A pool cleaner collects its dirt in a basket that the owner lifts out from above. Datum: the basket's centre, z = 0 on its underside; mm.

- It stands on a sealing rib, 184 × 44 outside and 180 × 40 inside, centred at y −23, and with its rear on a cross rib of the same height at y 35. Within the rib an inlet throat, 175 × 35 outside, rises to z 17.
- It leaves through an opening of x ±111, y −79 to 75.
- A snap-on lid closes it at z 155. The lid's two tabs, 36 wide, come down outside the x ends; their barbs, 20 wide, reach in 2.1 at z 141.
- A rubber flap, 174 × 39, screwed at x −60, 0 and 60, must let dirt in and not out.
- Woven PP mesh and 4 mm foam line all four walls.
- Room for 2.5 litres inside the foam. Lifted full: 40 N.
- Chlorinated water; 50,000 a year.

PP is the natural choice, since the mesh is of PP and welds straight onto it, and it doesn't mind chlorine. The basket is injection moulded with 2 mm walls and 1° of draft; four slides form the windows.

It is 200 × 126 × 155 mm, and 206 × 132 over its rim, so it passes the opening freely. Inside mesh and foam about 2.9 litres remain. The long walls have eight windows each and the short ones six, with bars between them that carry the mesh.

A chimney 34 mm high slips over the throat. On top it has a mouth of 164 × 22 mm and three bosses for the flap, which lies over the mouth and falls shut when the flow stops. The bosses stand only 0.6 mm off the inside of the chimney's front wall, so a web 4 mm wide joins each to that wall over its full height. Without the webs, the mould would need a blade of steel 0.6 mm thin and 8 mm deep, which would soon break. The floor round the chimney lands on the sealing rib. The rim is notched for the lid's tabs, and their barbs catch under the top edge of the windows at z 141. Small ribs on the floor hold the feet of the foam.

CAD program (CadQuery, mm):

```python
"""Basket. z = 0 is its underside. The chimney slips over the inlet's throat and carries the non-return flap."""

import math
import cadquery as cq

DRAFT = 0.6
SIDES = (1, -1)
INLET = (170, 30)
INLET_Y = 26
BASKET, BASKET_Y, BASKET_FLOOR, BASKET_TOP = (200, 126), 49, 23, 178


def lean(height, degrees=DRAFT):
    return abs(height) * math.tan(math.radians(degrees))


def slab(xs, ys, zs, radius=0, draft=DRAFT):
    """A rib, pad or pocket: xs by ys at the first z, drawn in toward the second."""
    sections = []
    for z in zs:
        inset = lean(z - zs[0], draft)
        section = cq.Sketch().rect(abs(xs[1] - xs[0]) - 2 * inset, abs(ys[1] - ys[0]) - 2 * inset)
        if radius:
            section = section.vertices().fillet(radius - inset).reset()
        sections.append(section.moved(cq.Location(cq.Vector(sum(xs) / 2, sum(ys) / 2, z))))
    return cq.Workplane("XY").placeSketch(*sections).loft(ruled=True)


BASKET_WALL, BASKET_DRAFT, BASKET_HEIGHT, CHIMNEY, MESH, FOAM = 2, 1, BASKET_TOP - BASKET_FLOOR, 34, 0.5, 4
WINDOW_TOP = 141
LID_TAB = 18
FLAP_SCREWS = [(x, INLET_Y - BASKET_Y - 14) for x in (-60, 0, 60)]


def basket_plan(inset):
    return (inset - BASKET[0] / 2, BASKET[0] / 2 - inset), (inset - BASKET[1] / 2, BASKET[1] / 2 - inset)


def basket_windows(turn):
    """The windows of the wall that looks toward -y once the basket is turned back so far."""
    width, depth = BASKET if turn % 180 == 0 else BASKET[::-1]
    count = round(width / 48)
    pitch = (width - 24) / count
    return (
        cq.Workplane("XZ", origin=(0, -depth / 2 + 6, (16 + WINDOW_TOP) / 2))
        .rarray(pitch, 65, count, 2)
        .rect(pitch - 5, 60)
        .extrude(56)
        .edges("|Y")
        .fillet(3)
        .rotate((0, 0, 0), (0, 0, 1), turn)
    )


y = INLET_Y - BASKET_Y


def chimney(out):
    return (-INLET[0] / 2 - 2.9 - out, INLET[0] / 2 + 2.9 + out), (y - INLET[1] / 2 - 2.9 - out, y + INLET[1] / 2 + 2.9 + out)


notches = (
    cq.Workplane("XY")
    .pushPoints([(s * (BASKET[0] / 2 + 4), 0) for s in SIDES])
    .box(10, 2 * LID_TAB + 1, 400)
)
rim = slab(*basket_plan(-3), (BASKET_HEIGHT, BASKET_HEIGHT - 2.5), 11).cut(notches)
basket = slab(*basket_plan(0), (BASKET_HEIGHT, 0), 8, BASKET_DRAFT).union(rim)

cavity = slab(*basket_plan(BASKET_WALL), (BASKET_HEIGHT, BASKET_WALL), 6, BASKET_DRAFT)
cavity = cavity.cut(slab(*chimney(BASKET_WALL), (0, CHIMNEY), 10))
# ribs hold the feet of the foam panels
u, v = (size / 2 - BASKET_WALL - lean(BASKET_HEIGHT, BASKET_DRAFT) - MESH - FOAM - 0.2 for size in BASKET)
for x in (-72, -24, 24, 72):
    cavity = cavity.cut(slab((x - 0.9, x + 0.9), (-v, chimney(0.5)[1][0]), (0, CHIMNEY - 4)))
    cavity = cavity.cut(slab((x - 0.9, x + 0.9), (v - 10, v), (0, 14)))
for s in SIDES:
    cavity = cavity.cut(slab((s * (u - 10), s * u), (29.1, 30.9), (0, 14)))
basket = basket.cut(cavity)

# a web joins each of the flap's bosses to the chimney's front wall, so that the mould needs no thin blade between them
throat = slab(*chimney(0), (0, CHIMNEY - BASKET_WALL), 8)
for x, middle in FLAP_SCREWS:
    boss = cq.Solid.makeCone(3, 3 - lean(10.2), 10.2, cq.Vector(x, middle, CHIMNEY), cq.Vector(0, 0, -1))
    web = slab((x - 2, x + 2), (middle - 5, middle), (CHIMNEY, CHIMNEY - 10.2))
    throat = throat.cut(cq.Workplane(obj=boss)).cut(web)
basket = basket.cut(throat)

mouth = slab((-INLET[0] / 2 + 3, INLET[0] / 2 - 3), (y - 7, y + INLET[1] / 2), (CHIMNEY - 3, CHIMNEY + 1), 4, 0)
screw_holes = cq.Workplane("XY", origin=(0, 0, CHIMNEY)).pushPoints(FLAP_SCREWS).circle(2.3 / 2).extrude(-8.6)
basket = basket.cut(mouth).cut(screw_holes)
for turn in (0, 90, 180, 270):
    basket = basket.cut(basket_windows(turn))

result = basket
```
